- Closes the back of a panel instrument and clamps its circuit board.
- Datum: the rear rim of the instrument's case, and the case's centre.
- Case: 91.3 square outside and 89.2 inside at the rim, corner radius about 4.
- Board: rear face 5.9 inside the rim. It rests on four bosses at x ±22, v ±39, and must be pressed against them whatever the tolerances.
- Screws: 2.9 tapping, through lid and board into those bosses.
- A 20-way ribbon plug goes in from behind, centred at x 27.
- The closed instrument slides through a panel cut-out 92.4 square.
- Load: the clamping screws, and finger pushes of 3 N on the board from the front.
- Near mains wiring, so it must resist burning.
- One each, 1,000 a year.

If the lid landed on the case's rim first, the board could rattle. So the four pillars are 6.3 mm long, which holds the lid 0.4 mm off the rim. The screws then always press pillars, board and bosses together, and finger pushes go straight into the pillars.

A spigot 88.8 mm square reaches 1.6 mm into the case and centres the lid with 0.2 mm a side. The plate is 91.2 mm square, no larger than the case's rim, so the instrument still passes its cut-out.

It is moulded in flame-retardant PC-ABS, parted at the inner face. The plate is 2 mm thick and the spigot's wall 1.2 mm at its root. All upright faces have draft, and each pillar has a 0.8 mm radius at its foot. Screw holes are 3.2 mm at the outside and widen towards the board. A 14 × 60 mm hatch lets the ribbon plug through.

CAD program (CadQuery, mm):

```python
"""Case lid. A spigot centres it; it stands just off the case's rim, so that its four pillars always press the circuit board onto the case's bosses.
z = 0 is the plate's inner face, 0.4 behind the rim, and z points towards the board. Seen from the instrument's front, x points right and y, the brief's v, points up."""

import math

import cadquery as cq

CLEAR_M3 = 3.2
WALL = 2
DRAFT = 0.6
CASE_DEEP, CASE_R, CASE_WALL, LID, LID_GAP, SPIGOT = 16, 4, 1.2, 91.2, 0.4, 88.8
PCB_T = 1.6
PCB_Z = -8.5
BOSS_GRID = (44, 78)
BOSS_D = 5.8
RIBBON_X, RIBBON_HATCH = 27, (14, 60)


def rounded(across, up, r):
    return cq.Sketch().rect(across, up).vertices().fillet(r).reset()


def boss(high, root=0.8):
    """A drafted pillar with a rounded root, standing on z = 0 and sunk a little into its wall."""
    foot = BOSS_D / 2 + 0.15
    mid = root * (1 - math.sqrt(0.5))
    return (
        cq.Workplane("XZ")
        .moveTo(foot + root, 0)
        .lineTo(foot + root, -0.3)
        .lineTo(0, -0.3)
        .lineTo(0, high)
        .lineTo(BOSS_D / 2, high)
        .lineTo(foot, root)
        .threePointArc((foot + mid, mid), (foot + root, 0))
        .close()
        .revolve(360, (0, 0, 0), (0, 1, 0))
    )


high = CASE_DEEP + LID_GAP + PCB_Z - PCB_T
pillar = boss(high).val()
bore = cq.Solid.makeCone(CLEAR_M3 / 2, CLEAR_M3 / 2 + 0.1, high + WALL, cq.Vector(0, 0, -WALL))

plate = cq.Workplane("XY").placeSketch(rounded(LID, LID, CASE_R)).extrude(-WALL, taper=DRAFT)
hatch = (
    cq.Workplane("XY", origin=(RIBBON_X, 0, 0))
    .placeSketch(rounded(*RIBBON_HATCH, 1))
    .extrude(-WALL, taper=DRAFT)
)
inside = (
    cq.Workplane("XY")
    .placeSketch(rounded(SPIGOT - 2 * CASE_WALL, SPIGOT - 2 * CASE_WALL, CASE_R - CASE_WALL))
    .extrude(WALL, taper=-DRAFT)
)
spigot = (
    cq.Workplane("XY")
    .placeSketch(rounded(SPIGOT, SPIGOT, CASE_R))
    .extrude(WALL, taper=DRAFT)
    .cut(inside)
)
pillars = cq.Workplane("XY").rarray(*BOSS_GRID, 2, 2).eachpoint(lambda loc: pillar.moved(loc))
bores = cq.Workplane("XY").rarray(*BOSS_GRID, 2, 2).eachpoint(lambda loc: bore.moved(loc))

result = plate.cut(hatch).union(spigot).union(pillars).cut(bores)
```
